A firefighter in gloves sets a water nozzle from wide fog to a straight jet by sliding your part along its barrel. Measure from the barrel's shoulder, which is 96 mm across. Ahead of it the barrel is 79.85 mm in diameter and 70 long. A baffle beyond it, 68 mm across, has its rim from 74 to 80 mm, and throws the water outward as a sheet. A slot in the barrel's side, 8.2 mm wide and 3 deep, lets an M8 screw's tip travel from 15 to 50 mm. At the rear stop the sheet should leave freely; further forward it should be gathered into a cone of about 20 degrees, and then a jet. The setting must hold against the water. 12 a year.

The sleeve is a plain tube, 80 mm in the bore, 100 outside and 73 long. An M8 thread sits 12 mm from its rear end, so the screw both guides the sleeve in the slot and clamps it.

With the screw at 15 mm the front edge stands at 76, level with the baffle's rim, and the sheet leaves freely. With the screw at 50 the edge is at 111 and gathers the water, while the barrel still guides 32 mm of the sleeve. The last 15 mm of the bore flare by 10 degrees a side, for the 20 degree cone.

The 10 mm wall gives the screw enough thread, and tapers outside to 92 mm at the front. It is turned from 6061 tube, light to handle, and hard anodised against wear and corrosion.

The model, in CadQuery:

```python
"""Spray sleeve. Turns the sheet of water that leaves the baffle into a cone; a screw clamps it in the barrel's slot.
z = 0 lies 64 mm behind the barrel's shoulder; the sleeve is drawn with its screw 40 mm ahead of that shoulder."""

from math import radians, tan
import cadquery as cq

JET_END = 1060
JET_TIP = 1225
JET_BARREL = 80
SPRAY_CONE = 20
SPRAY_SCREW = 104

rear, tip, flare = SPRAY_SCREW - 12, JET_TIP - JET_END, 15
bore = JET_BARREL / 2

sleeve = (
    cq.Workplane("XZ")
    .polyline([
        (bore, rear),
        (50, rear),
        (50, tip - 20),
        (46, tip),
        (bore + flare * tan(radians(SPRAY_CONE / 2)), tip),
        (bore, tip - flare),
    ])
    .close()
    .revolve(360, (0, 0), (0, 1))
    .faces("<Z").edges().chamfer(1)
)

screw_hole = cq.Workplane("YZ", origin=(0, 0, SPRAY_SCREW)).circle(8 / 2).extrude(60)

result = sleeve.cut(screw_hole)
```
